One end of a bridge's truck needs a wall that backs a polyurethane buffer and also carries a light reflector for the distance sensor opposite.

Datum: the top face of the truck's base plate, above the middle of its guide rail. The base plate is 24 mm thick and reaches 100 mm to each side of that line, or on every second of these trucks 235 mm to one side, and its end is flush with the wall's outer face. Two upright side plates, 12 mm thick, have their outer faces at ±71 mm and are 115 mm high here.

The buffer is 125 mm across. Its M12 stud, 18 mm long, sits 45 mm up. The reflector is 84 mm across, centred 175 mm up, and held by one M6 screw that reaches 10 mm in. A collision presses the buffer with about 45 kN. Twenty a year, for indoor use.

The buffer force sets the thickness and the reflector sets the height. The wall is an S235 plate, laser-cut to 162 × 220 × 20 mm and welded to the base plate and both side plates. Its two threads are made after welding, so distortion doesn't shift them.

Twenty millimetres takes the whole 18 mm stud. Between the side plates, 118 mm apart inside, 45 kN gives about 45,000 × 118 / 8 = 664,000 N mm. On a strip 110 mm high, less the stud hole, that is 102 MPa.

The width leaves 10 mm outside each side plate for a fillet weld. The top edge stands 3 mm above the reflector, which is therefore backed all over. The buffer ends at 107.5 mm and the reflector starts at 133 mm, so a squeezed buffer has 25.5 mm to bulge into.

The part in CadQuery (millimetres):

```python
"""Reflector plate, drawn lying: y = 0 is the top of the base plate and y points up; buffer and reflector sit on the face at z = 20."""

import cadquery as cq

PLATE = 20
TRAVEL_BUFFER_STUD = 12
CHEEK_X = 71
BUFFER_Z = 45
GAP_SENSOR_Z = 175


def buffer_plate(height):
    return (
        cq.Workplane("XY")
        .box(2 * CHEEK_X + 20, height, PLATE, centered=(True, False, False))
        .faces(">Z")
        .workplane(origin=(0, 0, PLATE))
        .pushPoints([(0, BUFFER_Z)])
        .hole(TRAVEL_BUFFER_STUD)
    )


result = (
    buffer_plate(GAP_SENSOR_Z + 45)
    .faces(">Z")
    .workplane(origin=(0, 0, PLATE))
    .pushPoints([(0, GAP_SENSOR_Z)])
    .hole(6)
)
```
